- Backbone of a toy quadcopter, 100,000 a year. Datum: craft centre on the floor, x to the heel, z up; mm.
- Motors: 7 x 20 cans at (±34, ±36), front faces z 25.8, air-cooled; two 0.6 leads each run inward.
- Lower frame: meets at z 16; 1.6 screw holes at (±21.1, ±22.1); hooks 3.3 wide outside each motor, barbs at z 19, radius 5.5.
- Board: 66 x 22, top z 20.5; holes at (-20, ±7), (30, 0), (19, ±8); switch 6 square at x -27.7 and 0.5 aerial wire at (19.3, -3.8), both rising through the deck.
- Canopy: edge 72 x 27.4, round-ended, z 23.5; bosses end at z 29.5, x -13 and 0.
- Light bands: top z 20.8; lugs 1.2 thick to z 22.2, at 0 and ±75° about x ±22.3, radius 11.3 to 12.6.
- Cage bushes: 6 square flanges at z 14, y ±14.1 to 15.1, held down.
- Barometer foam: 10 across at (6.8, 0), under z 22.5.
- Load: 10 N upward at any motor.

Ten newtons at a motor bends an arm 28 mm long, so the arm's section comes first. An inverted U, 6.6 mm wide and 6 high with 1.15 mm walls, has a modulus of about 17 mm³: 10 x 28 / 17 = 16 MPa. Along the arm, ABS bears that with more than twice in hand, and injection moulding makes arms, pods and deck in one piece.

Each pod has a 7.1 mm bore with four crush ribs on a 6.8 mm circle, and a lip that takes the thrust. Its three cooling windows run out at the top, so they need no slides. The lower frame's hook catches on a bridge in a hood on the pod's outer side.

Combs in the arms leave about 1.1 mm for two 0.6 mm leads and so pinch them. Forks with a 1.08 mm gap grip the light bands' lugs. Two towers, each on a rib across the deck, meet the canopy's bosses, and a 1 mm lip locates its edge.

The part in FreeCAD (millimetres):

```python
"""Upper frame."""

import math

import FreeCAD as App
import Part
from FreeCAD import Vector

ROTOR_X, ROTOR_Y = 34, 36
CORNERS = {"front left": (-1, -1), "front right": (-1, 1), "rear right": (1, 1), "rear left": (1, -1)}
BODY_L, BODY_R = 72, 13.7
END_X = BODY_L / 2 - BODY_R  # centres of the round toe and heel
SEAM = 16
BAND_TOP = 20.8
ARM_TOP = 22
DECK = 23.5
WALL, ARM_WALL, RIB, DRAFT = 1, 1.15, 1.1, 1
PLAY = 0.15
ARM_W, WAIST, WAIST_R = 6.6, 16.3, 9
ARM_ROOT_X = 16.5  # where the light bands end
SHOULDER_Z, SHOULDER_ANGLE = 20.9, 34
RAMP_Y = (16.3, 17.3)  # the ramp from the deck down to the arm tops
DIMPLE, DIMPLE_R = (15.5, 17.9), 1.5  # a shallow round dent on the rear right arm
COMBS_IN, COMB_T, LEAD_SLOT = (15, 23), 1.2, 1.15  # ribs in each upper arm that pinch its two leads
POD_R, POD_TOP, POD_HOLE = 5, 26.9, 4.6
POD_SIDE = [(POD_R, SEAM), (4.8, 21), (4.45, 26.2)]
WINDOW_W, WINDOW_R = 3.1, 3.3
POD_WINDOW_Z = 20
WINDOW_TURNS = (-90, 0, 90)
HOOD_W, HOOD_R, HOOD_TOP, HOOD_FOOT = 6, 6.2, 18.8, 15.3
TONGUE_W, NOTCH_H = 3.3, 1.6
TONGUE_PLAY = 0.1
PIVOT_Z = 14
PIVOT_END = 18.6
FLANGE = 6
FLANGE_Y = 14.1
PORT_W, PORT_TOP, PORT_HOOD_W, PORT_HOOD_TOP, PORT_HOOD_Y = 5, 17, 7.6, 18.2, 17.1
PORT_CHAMFER = 1.1
CRADLE_X = 2
BAND_WALL = 1.3
LUG_TURNS = (-75, 0, 75)
LUG_SLOT = 1.08
MOTOR_D = 7
MOTOR_TOP = 25.8
SEAT_D, CRUSH, CRUSH_W, CRUSH_L = 7.1, 0.1, 0.3, 2  # the bore round the can, and the ribs in it that the can flattens
SCREW_D = 1.4
SCREW_L = 5
PILOT, CLEAR, COUNTERBORE, BOSS_D = 1.1, 1.6, 3.1, 3.2
ARM_SCREW_IN, ARM_SCREW_ASIDE, ARM_SCREW_Z = 19, 0.7, 15.35
CANOPY_SCREWS = [(-13, 0), (0, 0)]
TOWER_TOP = 29.5
TOWER_RIB_H = 3
BOARD_SCREWS, BOARD_PINS, PIN_D = [(-20, -7), (-20, 7), (30, 0)], [(19, -8), (19, 8)], 1.3
BOARD_W = 22
BOARD_T = 1
BOARD_TOP = 20.5
SWITCH_X = -27.7
SWITCH_W = 6
BOARD_FACE = BOARD_TOP - BOARD_T
LUG_FACE = BODY_R - WALL - 0.1
LEAD_ASIDE = ARM_WALL + LEAD_SLOT / 2 - ARM_W / 2
ORIGIN, UP = Vector(0, 0, 0), Vector(0, 0, 1)


def place(x, y, turn):
    return App.Placement(Vector(x, y, 0), App.Rotation(UP, turn))


PODS = {name: place(sx * ROTOR_X, sy * ROTOR_Y, math.degrees(math.atan2(sy, sx))) for name, (sx, sy) in CORNERS.items()}


def on_arm(corner, inward, aside):
    """A point on an arm: inward from its motor, and aside toward the toe or heel."""
    (sx, sy), k = CORNERS[corner], math.sqrt(0.5)
    return sx * (ROTOR_X - k * inward + k * aside), sy * (ROTOR_Y - k * inward - k * aside)


ARM_SCREWS = [on_arm(corner, ARM_SCREW_IN, ARM_SCREW_ASIDE) for corner in CORNERS]
LUGS = [place(END_X, 0, turn) for turn in LUG_TURNS]


def placed(shape, placement):
    return shape.transformed(placement.toMatrix())


def polygon(points):
    return Part.Face(Part.makePolygon(points + [points[0]]))


def block(x0, x1, y0, y1, z0, z1, draft=DRAFT):
    """A block that narrows from z0 toward z1."""
    dx, dy, height = abs(x1 - x0) / 2, abs(y1 - y0) / 2, abs(z1 - z0)
    inset = height * math.tan(math.radians(draft))
    piece = Part.makeWedge(-dx, 0, -dy, inset - dy, inset - dx, dx, height, dy, dy - inset, dx - inset)
    tilt = App.Rotation(Vector(1, 0, 0), 90 if z1 > z0 else -90)
    return placed(piece, App.Placement(Vector((x0 + x1) / 2, (y0 + y1) / 2, z0), tilt))


def chamfer_foot(piece, size):
    """Chamfer the lowest edges that run along x."""
    low = piece.BoundBox.ZMin + 0.01
    return piece.makeChamfer(size, [e for e in piece.Edges if e.BoundBox.ZMax < low and e.BoundBox.YLength < 0.01])


def post(x, y, d, z0, z1, draft=DRAFT):
    """A round boss that narrows from z0 toward z1."""
    height = abs(z1 - z0)
    return Part.makeCone(d / 2, d / 2 - height * math.tan(math.radians(draft)), height, Vector(x, y, z0), Vector(0, 0, 1 if z1 > z0 else -1))


def pilot_hole(x, y, z, depth):
    """For a thread-forming screw that enters from below at z, with a lead-in."""
    return post(x, y, PILOT + 0.05, z, z + depth, 0.6).fuse(post(x, y, SCREW_D + 0.2, z, z + 0.4, 40))


def slot(radius, z0, z1, draft=0):
    """A solid with the body's round toe and heel, which narrows from z0 toward z1."""
    wires = []
    for r, z in ((radius, z0), (radius - (z1 - z0) * math.tan(math.radians(draft)), z1)):
        a, b = Vector(-END_X, -r, z), Vector(END_X, -r, z)
        c, d = Vector(END_X, r, z), Vector(-END_X, r, z)
        wires.append(Part.Wire([
            Part.LineSegment(a, b).toShape(),
            Part.Arc(b, Vector(END_X + r, 0, z), c).toShape(),
            Part.LineSegment(c, d).toShape(),
            Part.Arc(d, Vector(-END_X - r, 0, z), a).toShape(),
        ]))
    return Part.makeLoft(wires, True, True)


def rounded_window(x, y, length, width, radius):
    """A cutter through the deck."""
    box = Part.makeBox(length, width, WALL, Vector(x - length / 2, y - width / 2, DECK - WALL))
    return box.makeFillet(radius, [e for e in box.Edges if e.BoundBox.ZLength > WALL / 2])


def cross_plan(inset, z):
    """The waist and four arms, seen from above."""
    half, k = ARM_W / 2 - inset, math.sqrt(2)
    skew, root = ROTOR_Y - ROTOR_X, ARM_ROOT_X - inset
    quarter = [(WAIST - inset - skew - half * k, WAIST - inset), on_arm("rear right", 0, -half),
               on_arm("rear right", 0, half), (root, root + skew - half * k)]
    side = quarter + [(x, -y) for x, y in reversed(quarter)]
    corners = [Vector(x, y, z) for x, y in reversed(side + [(-x, -y) for x, y in side])]

    # the arms leave the waist at 45 degrees, with a round of this radius
    radius, half_turn = WAIST_R + inset, math.radians(22.5)
    stops = []
    for i, p in enumerate(corners):
        if abs(abs(p.y) - WAIST + inset) < 1e-6:
            back = (corners[i - 1] - p).normalize()
            on = (corners[(i + 1) % len(corners)] - p).normalize()
            middle = (back + on).normalize()
            reach = radius * math.tan(half_turn)
            stops.append([p + back * reach, p + middle * (radius / math.cos(half_turn) - radius), p + on * reach])
        else:
            stops.append([p])
    edges = []
    for i, stop in enumerate(stops):
        edges.append(Part.LineSegment(stops[i - 1][-1], stop[0]).toShape())
        if len(stop) == 3:
            edges.append(Part.Arc(*stop).toShape())
    return Part.Wire(edges)


def drafted_cross(inset, *levels):
    """The cross through levels of (z, the angle at which its sides lean in on the way there)."""
    plans, last = [], levels[0][0]
    for z, angle in levels:
        inset, last = inset + abs(z - last) * math.tan(math.radians(angle)), z
        plans.append(cross_plan(inset, z))
    return Part.makeLoft(plans, True, True)


def upper_cross(inset=0):
    """The chamfered upper arms and the shoulders between them."""
    knee, ramp = SHOULDER_Z - inset / 3, [y - inset / 2 for y in RAMP_Y]
    cross = drafted_cross(inset, (SEAM, 0), (knee, DRAFT), (DECK - inset, SHOULDER_ANGLE))
    profile = [(ramp[0], DECK - inset), (ramp[1], ARM_TOP - inset), (BODY_L, ARM_TOP - inset), (BODY_L, DECK + 1), (ramp[0], DECK + 1)]
    for side in (-1, 1):
        face = polygon([Vector(-BODY_L, side * y, z) for y, z in profile])
        cross = cross.cut(face.extrude(Vector(2 * BODY_L, 0, 0)))
    return cross


def upper_pod():
    side = [Vector(x, 0, z) for x, z in POD_SIDE]
    rest = Part.makePolygon([side[-1], Vector(POD_HOLE / 2, 0, POD_TOP), Vector(0, 0, POD_TOP), Vector(0, 0, SEAM), side[0]])
    pod = Part.Face(Part.Wire([Part.Arc(*side).toShape()] + rest.Edges)).revolve(ORIGIN, UP, 360)
    pod = pod.makeFillet(0.4, [e for e in pod.Edges if abs(e.CenterOfMass.z - POD_SIDE[-1][1]) < 1e-3])

    # the hood, on whose bridge the lower frame's hook catches
    hood = post(0, 0, 2 * HOOD_R, SEAM, HOOD_TOP).rotated(ORIGIN, UP, 180)
    hood = hood.common(block(0, HOOD_R + 1, -HOOD_W / 2, HOOD_W / 2, SEAM, HOOD_TOP))
    hood = hood.makeFillet(0.5, [e for e in hood.Edges if abs(e.CenterOfMass.z - HOOD_TOP) < 1e-3 and e.CenterOfMass.x > 1])

    # its two legs reach down past the seam
    drop, foot = SEAM - HOOD_FOOT, Vector(0, 0, HOOD_FOOT)
    slit = TONGUE_W + 2 * PLAY
    legs = Part.makeCylinder(HOOD_R, drop, foot).common(Part.makeBox(HOOD_R + 1, HOOD_W, drop, Vector(0, -HOOD_W / 2, HOOD_FOOT)))
    legs = legs.cut(Part.makeCylinder(POD_R + TONGUE_PLAY, drop, foot))
    legs = legs.cut(Part.makeBox(4 * HOOD_R, slit, drop, Vector(-2 * HOOD_R, -slit / 2, HOOD_FOOT)))
    return pod.multiFuse([hood, legs]).removeSplitter()


def crush_ribs(z, way):
    """Four ribs between a pod's windows, from the end of the motor's seat at z to a lead-in."""
    crest, back = MOTOR_D / 2 - CRUSH, SEAT_D / 2 + 0.15
    profile = [(crest, z), (back, z), (back, z + way * (CRUSH_L + 0.9)), (crest, z + way * CRUSH_L)]
    rib = polygon([Vector(x, -CRUSH_W / 2, h) for x, h in profile]).extrude(Vector(0, CRUSH_W, 0))
    return [rib.rotated(ORIGIN, UP, turn) for turn in range(45, 360, 90)]


def upper_pod_room():
    """The motor's seat, the way for the lower frame's hook under and behind the hood's bridge, and the slot that pinches the leads."""
    seat, half = SEAT_D / 2, TONGUE_W / 2 + PLAY
    low = Vector(0, 0, SEAM + NOTCH_H)
    bridge = Part.makeCylinder(2 * HOOD_R, POD_TOP, low).cut(Part.makeCylinder(POD_R + TONGUE_PLAY, POD_TOP, low))
    bridge = bridge.makeChamfer(0.2, [e for e in bridge.Edges if abs(e.CenterOfMass.z - low.z) < 1e-3])
    way = block(0, HOOD_R + 1, -half, half, SEAM, POD_WINDOW_Z + PLAY).cut(bridge.rotated(ORIGIN, UP, 180))

    profile = [(0, SEAM), (seat + 0.35, SEAM), (seat + 0.1, SEAM + 0.4), (seat, MOTOR_TOP), (0, MOTOR_TOP)]
    room = polygon([Vector(x, 0, z) for x, z in profile]).revolve(ORIGIN, UP, 360)
    room = room.cut(crush_ribs(MOTOR_TOP, -1))
    return room.multiFuse([
        way,
        block(-POD_R - 1, 0, -LEAD_SLOT / 2, LEAD_SLOT / 2, SEAM, SEAM + 3, 0.6),
        block(-POD_R - 1, 0, -LEAD_SLOT, LEAD_SLOT, SEAM, SEAM + 0.8, 40),
    ]).removeSplitter()


def upper_room():
    """The hollow under the deck and in the upper arms."""
    room = upper_cross(ARM_WALL)
    room = room.cut([placed(post(0, 0, 2 * POD_R + 0.2, DECK, SEAM), pod) for pod in PODS.values()])
    hollow = slot(BODY_R - WALL + 0.1, SEAM, DECK - WALL, DRAFT)
    pod_room = upper_pod_room()
    return room.multiFuse([hollow] + [placed(pod_room, pod) for pod in PODS.values()])


def window_cutter(z0, z1):
    """A pod window, open toward z0 so that it leaves the mould without a slide."""
    cutter = block(0, HOOD_R + 1, -WINDOW_W / 2 - 0.1, WINDOW_W / 2 + 0.1, z0, z1)
    return cutter.cut(Part.makeCylinder(WINDOW_R, abs(z1 - z0), Vector(0, 0, min(z0, z1))))


# rim and deck
frame = slot(BODY_R, BAND_TOP, DECK, 0.6)
upper = upper_pod()

# hoods over the cage pivots
w, c = PORT_HOOD_W / 2, PORT_CHAMFER
profile = [(-w, SEAM), (w, SEAM), (w, PORT_HOOD_TOP - c), (w - c, PORT_HOOD_TOP), (c - w, PORT_HOOD_TOP), (-w, PORT_HOOD_TOP - c)]
port_hood = polygon([Vector(x, -PORT_HOOD_Y, z) for x, z in profile]).extrude(Vector(0, 2 * PORT_HOOD_Y, 0))

frame = frame.multiFuse([upper_cross()] + [placed(upper, pod) for pod in PODS.values()] + [port_hood]).removeSplitter()
frame = frame.cut(upper_room())
frame = frame.cut(block(-PORT_W / 2, PORT_W / 2, -PIVOT_END, PIVOT_END, SEAM, PORT_TOP))

window = window_cutter(POD_TOP + 0.1, POD_WINDOW_Z)
frame = frame.cut([placed(window, pod * place(0, 0, turn)) for pod in PODS.values() for turn in WINDOW_TURNS])
frame = frame.cut([placed(Part.makeCylinder(POD_HOLE / 2, 2, Vector(0, 0, MOTOR_TOP)), pod) for pod in PODS.values()])

frame = frame.cut(Part.makeSphere(DIMPLE_R, Vector(*DIMPLE, ARM_TOP + DIMPLE_R - 0.2), Vector(0, -1, 0)))

# lip that locates the canopy
lip = slot(BODY_R - WALL - 0.2, DECK, DECK + 1).cut(slot(BODY_R - 2 * WALL - 0.2, DECK, DECK + 1))
frame = frame.fuse(lip)

# windows, the first for the switch and the second for the aerial
frame = frame.cut([
    rounded_window(SWITCH_X, 0, SWITCH_W + 1.4, SWITCH_W + 1.4, 1),
    rounded_window(19.5, 0, 14, 11, 2),
    rounded_window(-6.5, -7, 9, 5, 2),
    rounded_window(-6.5, 7, 9, 5, 2),
])

added, removed = [], []
for x, y in CANOPY_SCREWS:  # towers under the canopy's bosses, each on a rib across the deck
    added.append(block(x - RIB / 2, x + RIB / 2, 1.8 * WALL - BODY_R, BODY_R - 1.8 * WALL, DECK, DECK + TOWER_RIB_H))
    added.append(post(x, y, COUNTERBORE + 2 * WALL + 0.2, DECK, TOWER_TOP))
    removed.append(post(x, y, COUNTERBORE + 0.2, DECK - WALL, TOWER_TOP - WALL))
    removed.append(Part.makeCylinder(CLEAR / 2, WALL + 0.1, Vector(x, y, TOWER_TOP - WALL - 0.1)))
for x, y in BOARD_SCREWS:
    added += [post(x, y, BOSS_D, DECK - WALL, BOARD_TOP), post(x, y, BOSS_D, DECK, BOARD_FACE + SCREW_L + 0.5)]
    removed.append(pilot_hole(x, y, BOARD_TOP, SCREW_L))
for x, y in BOARD_PINS:
    added += [post(x, y, 2.4, DECK - WALL, BOARD_TOP), post(x, y, PIN_D + 0.04, BOARD_TOP, BOARD_FACE), post(x, y, PIN_D, BOARD_FACE, BOARD_FACE - 0.5, 25)]
for x, y in ARM_SCREWS:
    added.append(post(x, y, BOSS_D + 0.2, ARM_TOP - WALL, SEAM))
    removed.append(pilot_hole(x, y, SEAM, ARM_SCREW_Z + SCREW_L + 0.6 - SEAM))
inner_cross = upper_cross(WALL / 2)
for sx, sy in CORNERS.values():  # ribs that hold the pivot bushes down and back the tops of their flanges
    x0, x1 = sx * CRADLE_X - RIB / 2, sx * CRADLE_X + RIB / 2
    rib = block(x0, x1, sy * (FLANGE_Y - 1), sy * WAIST, DECK - WALL, PIVOT_Z + FLANGE / 2 + PLAY, 0.6)
    back = block(x0, x1, sy * (BOARD_W / 2 + 0.6), sy * FLANGE_Y, DECK - WALL, SEAM + PLAY, 0.6)
    added += [rib.common(inner_cross), chamfer_foot(back, 0.3)]
for corner, (sx, sy) in CORNERS.items():  # the combs, which leave a slot along the arm's inner wall
    near, far = [-sx * sy * aside for aside in (LEAD_ASIDE + LEAD_SLOT / 2 - 0.05, ARM_W / 2 - ARM_WALL / 2)]
    for inward in COMBS_IN:
        comb = block(-inward - COMB_T / 2, -inward + COMB_T / 2, near, far, ARM_TOP - WALL, SEAM + PLAY, 0.6)
        added.append(placed(chamfer_foot(comb, 0.5), PODS[corner]))
for turn in (0, 180):  # forks that pinch the lugs of the light bands
    for lug in LUGS:
        for side in (-1, 1):
            prong = block(LUG_FACE - BAND_WALL, BODY_R - WALL / 2, side * LUG_SLOT / 2, side * (LUG_SLOT / 2 + WALL), DECK - WALL, BAND_TOP, 0.6)
            added.append(placed(prong, place(0, 0, turn) * lug))

result = frame.multiFuse(added).cut(removed).removeSplitter()
Part.show(result)
```
